- A swinging crank in a robot arm needs ballast on its tail. Six of these and one closing plate of the same outline and mass must together give at least 1,800 N·m about the crank's axis when it is level.
- Datum: the crank's axis; x forward, z up, crank level.
- Three M20 tie rods run parallel to the axis at (−935, −15), (−795, −160) and (−725, −85). The whole stack may be 400 mm deep.
- A rod 80 mm deep pivots at (−442, −54). At its lowest its centreline points rearward, 25° above level, over the ballast.
- With the crank's tail turned 30° down, the ballast must stay above two polyurethane buffers, whose flat tops lie 608 mm below the axis.
- Indoors, oil mist and dust.
- 2,400 a year.

Ballast needs mass at low cost, so this is S235 plate, plasma-cut. Only the three holes are machined, drilled 22 mm for the M20 rods.

The outline fills the space that the neighbours leave. Its lower edge slopes at 30°, so with the tail fully down it lies level, 605 mm below the axis. That is 3 mm above the buffers, and any overrun meets them flat. The upper edge slopes at about 30° too and stays more than 30 mm clear of the rod at its lowest.

This leaves about 81,500 mm², with its centre 863 mm behind the axis. At 50 mm thick a plate weighs 32 kg and gives 32 × 9.81 × 0.863 = 271 N·m. Seven give 1,900 N·m in a stack 350 mm deep.

The corners have radii of 15 and 25 mm. The outer edges are broken by 0.3 mm for the hands that guide the plate, and it is painted.

CAD program (build123d, mm):

```python
"""Counterweight plate. The origin lies on the crank's axis; x points forward, y up (the brief's z) and z along the axis."""

from build123d import *

SHEET_BREAK = 0.3
WEIGHT_T = 50
CLEARANCE = {3: 3.4, 4: 4.5, 5: 5.5, 6: 6.6, 8: 9, 10: 11, 12: 13.5, 16: 17.5, 20: 22, 24: 25}
TIE_RODS = [(-935, -15), (-795, -160), (-725, -85)]


def outline(*corners):
    """A polygon; a corner's third number is its radius."""
    clockwise = sum(a[0] * b[1] - a[1] * b[0] for a, b in zip(corners, corners[1:] + corners[:1])) < 0
    with BuildSketch() as sketch:
        Polygon(*[c[:2] for c in corners[::-1 if clockwise else 1]], align=None)
        for u, v, r in (c for c in corners if len(c) == 3):
            fillet(sketch.vertices().sort_by_distance((u, v, 0))[0], r)
    return sketch.sketch


hole = CLEARANCE[20]
edge = SHEET_BREAK

with BuildPart() as part:
    with BuildSketch():
        add(outline((-790, -243, 15), (-670, -190, 15), (-670, -60, 15), (-970, 110, 25), (-1045, 72, 25), (-1040, -98, 25)))
        with Locations(*TIE_RODS):
            Circle(hole / 2, mode=Mode.SUBTRACT)
    extrude(amount=WEIGHT_T)
    if edge:
        chamfer([e for f in part.faces().filter_by(Axis.Z) for e in f.outer_wire().edges()], edge)

result = part.part
```
